An M6 clamp bolt runs through a laminated transformer yoke that carries alternating flux. If it touched the sheets or the steel clamps, it would close a turn round part of that flux, at about 1.4 V, and a heavy current would flow. Your part insulates it along its length.

- The stack is 112 thick: 102 of yoke, and at each face a 1 mm liner and a 4 mm steel clamp. All are drilled 9.
- At each end an insulating washer, 3 thick with a bore of 8.4, lies on the clamp.
- The bolt pulls 3.3 kN. That force must go through the washers and the stack, never through this part.

It is varnished and baked with the core and needs a 220 °C class material. We use 12,000 a year.

The voltage is tiny, so what counts is a wall that survives sheet edges, the bake and years of heat. Silicone-glass tube does, and only needs sawing to length.

- **Bore 6.2:** the M6 bolt slides in with 0.1 all round.
- **Outside 8:** this leaves a wall of 0.9, and 0.5 all round in the 9 mm holes for sheets that do not line up exactly. A thicker tube would need larger holes, and those cost yoke section.
- **Length 115:** the stack is 112, so the sleeve reaches 1.5 into the washer at each end and no bare bolt faces a clamp's edge. It also stays 1.5 short of each washer's outer face, so the bolt's pull cannot reach it.

CAD program (CadQuery, mm):

```python
"""Yoke sleeve. Runs through yoke and clamps into the insulators, so that a yoke bolt closes no turn round the flux."""

import cadquery as cq

stack = 102
clamp_t = 4
liner_t = 1
clamp_y = stack / 2 + liner_t
insulator_t = 3
yoke_sleeve_d, yoke_sleeve_bore, yoke_sleeve_l = 8, 6.2, 2 * (clamp_y + clamp_t) + insulator_t
bore = yoke_sleeve_bore
outside = yoke_sleeve_d
thick = yoke_sleeve_l

washer = cq.Workplane("XY").circle(outside / 2).circle(bore / 2).extrude(thick)

result = washer
```
